The magnet ring of a direct-drive motor is bonded on a hub. We want a mechanical stop at its outer end in case the bond lets go.

Datum: the common end face of hub and magnet ring, on the motor's axis.

- Magnet ring: bore 98 mm, outside 121 mm, rests on a lip at its other end.
- Hub: 98 mm outside, 70 mm bore, four M4 threads 9 mm deep on an 84 mm circle, at 45° to the axes.
- Through the hub's bore a fitter must reach screws whose heads lie within 59 mm diameter.
- Fixed windings begin at 125 mm diameter.
- Free length outward: 30 mm.
- Force: 300 N along the axis; the bond carries the torque. Up to 200°/s, indoors.
- 20 a year.

This is a retaining ring: it has to overlap the magnet ring's edge and keep out of everybody's way.

I turn it from 6061, which is light and not magnetic. The outside is 106 mm, so it covers 4 mm of the magnet ring's end all round and stays 9.5 mm inside the windings. The bore is 70 mm like the hub's, so the screws inside can be reached with the clamp in place.

It is 4 mm thick. The 300 N works on a short lever, from the 84 mm screw circle to the edge of the 98 mm bore, 7 mm away, and even if the clamp tips on the edge of its bore, four M4 screws take less than 200 N each. Their 4.5 mm holes leave nearly 5 mm of metal to the bore.

The part in CadQuery (millimetres):

```python
"""Pitch rotor clamp."""

import cadquery as cq

CLEARANCE = {3: 3.4, 4: 4.5, 5: 5.5, 6: 6.6, 8: 9, 10: 11}
EDGE = 0.5  # lead-in on turned edges and on the mouths of registers

motor_bore = 98
hub_bore = 70
clamp_circle = 84
clamp_screw = 4
CLAMP_T = 4

result = (
    cq.Workplane("XY")
    .circle((motor_bore + 8) / 2)
    .circle(hub_bore / 2)
    .extrude(CLAMP_T)
    .edges("%CIRCLE")
    .chamfer(EDGE)
    .faces(">Z")
    .workplane(origin=(0, 0, CLAMP_T))
    .polarArray(clamp_circle / 2, 45, 360, 4)
    .hole(CLEARANCE[clamp_screw])
)
```
